- A light driving wheel for a two-wheeled toy on smooth indoor floors; children see and touch it.
- Hub: a flat disc 24 mm across and 1.5 mm thick, against the inner face. It has 2.5 mm holes on a 12 mm circle; two opposite ones are used.
- Screws: 2.3 × 4 mm tapping, driven through the hub. Their tips must not stand out.
- Cradle: its lowest corner swings at 45.4 mm radius about the axle and must clear the floor by 4 mm.
- The toy may be 110 mm long at most.
- Load per wheel: 0.52 N of weight, and 11 mN m when it is forced to skid.
- Speed: up to 950 rpm.
- 40,000 a year, in a cheap kit.

The radius has to be at least 45.4 + 4 = 49.4 mm, so the wheel is 100 mm across and clears by 4.6 mm.

The loads are tiny, and 2.5 mm plywood cut by laser carries them with no mould to pay for. The thickness suits the screws: 4 mm less the hub's 1.5 mm is 2.5 mm, so they bite through the whole sheet and end flush with the outer face. That leaves nothing to spare: in a batch that measures 2.3 mm the tips would stand out by 0.2 mm, where children touch the wheel. Wheels are therefore cut only from sheet that measures 2.5 mm or more, and the program stops if the shop sets a thinner one. In thicker sheet the tips end below the face.

Two 1.5 mm pilots lie opposite each other on the 12 mm circle. They are drilled after cutting and keep the thin sheet from splitting as the thread forms. Each screw carries 11 / (2 × 6) = 0.9 N.

Three windows lighten the wheel. They leave a rim 9.5 mm wide, three swept spokes 8.5 mm wide where they meet it, and a solid centre larger than the 24 mm hub, which therefore seats on wood all round. The rim runs directly on the floor; there is no tyre to fit.

CAD program (CadQuery, mm):

```python
"""Wheel."""

import math
import cadquery as cq

PLY = 2.5  # the shop sets this to each batch of sheet as measured
SHORT_SCREW = 4  # through the hub and the whole wheel
HUB_W = 1.5
PILOT = 1.5  # drilled in a jig
WHEEL_D = 100
RIM = 9.5
SPOKES = 3
SPOKE_ARC = 12  # of the rim that a spoke takes
SPOKE_ROOT = (14.2, 57)  # radius and angle at which a spoke leaves the centre
SPOKE_KNEE = (14.6, -14)  # where its back curls into the centre
SPOKE_BACK_R = 230
HUB_PCD = 12
HUB_SCREW_ANGLE = 21

if PLY < SHORT_SCREW - HUB_W:
    raise ValueError("sheet too thin for wheels: the screws' tips would stand out")


def polar(radius, angle):
    return radius * math.cos(math.radians(angle)), radius * math.sin(math.radians(angle))


WHEEL_PILOTS = [polar(HUB_PCD / 2, HUB_SCREW_ANGLE + turn) for turn in (0, 180)]

inner = WHEEL_D / 2 - RIM
start, end = SPOKE_ARC - 90, 360 / SPOKES - 90
window = (
    cq.Workplane("XY")
    .moveTo(*polar(inner, start))
    .radiusArc(polar(*SPOKE_KNEE), -SPOKE_BACK_R)
    .tangentArcPoint(polar(*SPOKE_ROOT), relative=False)
    .lineTo(*polar(inner, end))
    .threePointArc(polar(inner, (start + end) / 2), polar(inner, start))
    .close()
    .extrude(PLY)
)
wheel = cq.Workplane("XY").circle(WHEEL_D / 2).extrude(PLY)
for i in range(SPOKES):
    wheel = wheel.cut(window.rotate((0, 0, 0), (0, 0, 1), i * 360 / SPOKES))
wheel = (
    wheel.faces(">Z")
    .workplane(origin=(0, 0, PLY))
    .pushPoints(WHEEL_PILOTS)
    .hole(PILOT)
)

result = wheel
```
